- Holds the stator of a 200 W frameless motor above a reducer, in a robot's outer arm.
- Datum: the arm's machined seat, 110 mm across, heights upward. It has four M4 threads on a 91 mm circle, the first at 45° from the arm's length.
- Reducer: its 74 mm body stands up through the seat to 19 mm and gives the centre.
- Stator: core 69.96 mm across, from 31.5 to 41.5 mm height, bonded in. Its windings are 65 mm across below the core, down to 26.5 mm, and 67 mm above it, up to 46.5 mm.
- Rotor: the air gap is 0.5 mm.
- Cap: carries the rotor's tail bearing and sits at 51.5 mm, with a spigot 69.96 mm across and 2 mm long, an 83 mm rim, and four M3 screws on a 76.5 mm circle, the first at 20° from the arm's length, counterclockwise from above.
- The motor's heat must reach the arm.
- Needed: 4,000 a year.

A 0.5 mm air gap depends on three centres agreeing: reducer, stator and tail bearing. One turned piece lines up all three. Aluminium 6061-T6 also leads the stator's heat down to the arm.

From below, the bore is 74 mm to fit over the reducer, then 66 mm to clear the lower windings, then 70 mm for the stator and, at the top, the cap's spigot. The step from 66 to 70 mm, at 31.5 mm height, is the shoulder that the core rests on.

Outside, the body is 83 mm, which leaves a 6.5 mm wall at the top. The cap's M3 threads, 7 mm deep, run down the middle of it with 1.75 mm on each side. The foot is a flange 100 mm across and 6 mm thick. Its M4 heads sit between the body and the rim with 0.5 mm to the body.

Tube is the starting stock, since solid bar would lose about half its weight to the bore.

The model, in CadQuery:

```python
"""Elbow motor housing. Heights count from the table under the robot; the arm's seat, the brief's datum, is at z = 265.5."""

import cadquery as cq

PITCH = {3: 0.5, 4: 0.7, 5: 0.8, 6: 1.0, 8: 1.25}  # ISO metric coarse
CLEAR = {3: 3.4, 4: 4.5, 5: 5.5, 6: 6.6, 8: 9}  # ISO 273 medium
LEAD_IN = 0.5

ARM1_TOP = 241
UNIT_BODY = 74
OUTPUT_Z = ARM1_TOP - 1
UNIT_Z = OUTPUT_Z + 19
SEAT_TOP = UNIT_Z + 6.5
STATOR_D = 70
STATOR_Z = 297
CAN_TOP = 317
CAN_FLANGE_T = 6
FLANGE_TOP = SEAT_TOP + CAN_FLANGE_T
CAN_SCREWS = (91 / 2, 45, 360, 4)  # radius, start, angle, count
CAN_CAP_SCREWS = (76.5 / 2, 20, 360, 4)

# The contour (radius, z), with a lead-in on each edge that stands out
outside = [
    (100 / 2 - LEAD_IN, SEAT_TOP),
    (100 / 2, SEAT_TOP + LEAD_IN),
    (100 / 2, FLANGE_TOP - LEAD_IN),
    (100 / 2 - LEAD_IN, FLANGE_TOP),
    (83 / 2, FLANGE_TOP),
    (83 / 2, CAN_TOP - LEAD_IN),
    (83 / 2 - LEAD_IN, CAN_TOP),
]
inside = [
    (UNIT_BODY / 2 + LEAD_IN, SEAT_TOP),
    (UNIT_BODY / 2, SEAT_TOP + LEAD_IN),
    (UNIT_BODY / 2, 286),
    (66 / 2 + LEAD_IN, 286),
    (66 / 2, 286 + LEAD_IN),
    (66 / 2, STATOR_Z - LEAD_IN),
    (66 / 2 + LEAD_IN, STATOR_Z),
    (STATOR_D / 2, STATOR_Z),
    (STATOR_D / 2, CAN_TOP - LEAD_IN),
    (STATOR_D / 2 + LEAD_IN, CAN_TOP),
]

can = (
    cq.Workplane("XZ")
    .polyline(outside + inside[::-1])
    .close()
    .revolve(360, (0, 0), (0, 1))
)

# Clearance holes through the flange
can = (
    can.copyWorkplane(cq.Workplane("XY", origin=(0, 0, FLANGE_TOP)))
    .polarArray(*CAN_SCREWS)
    .hole(CLEAR[4], CAN_FLANGE_T)
)

# Blind threads for the cap; the tap drill goes three pitches further
top = cq.Workplane("XY", origin=(0, 0, CAN_TOP))
can = can.copyWorkplane(top).polarArray(*CAN_CAP_SCREWS).hole(3, 7)
can = can.copyWorkplane(top).polarArray(*CAN_CAP_SCREWS).hole(3 - PITCH[3], 7 + 3 * PITCH[3])

result = can
```
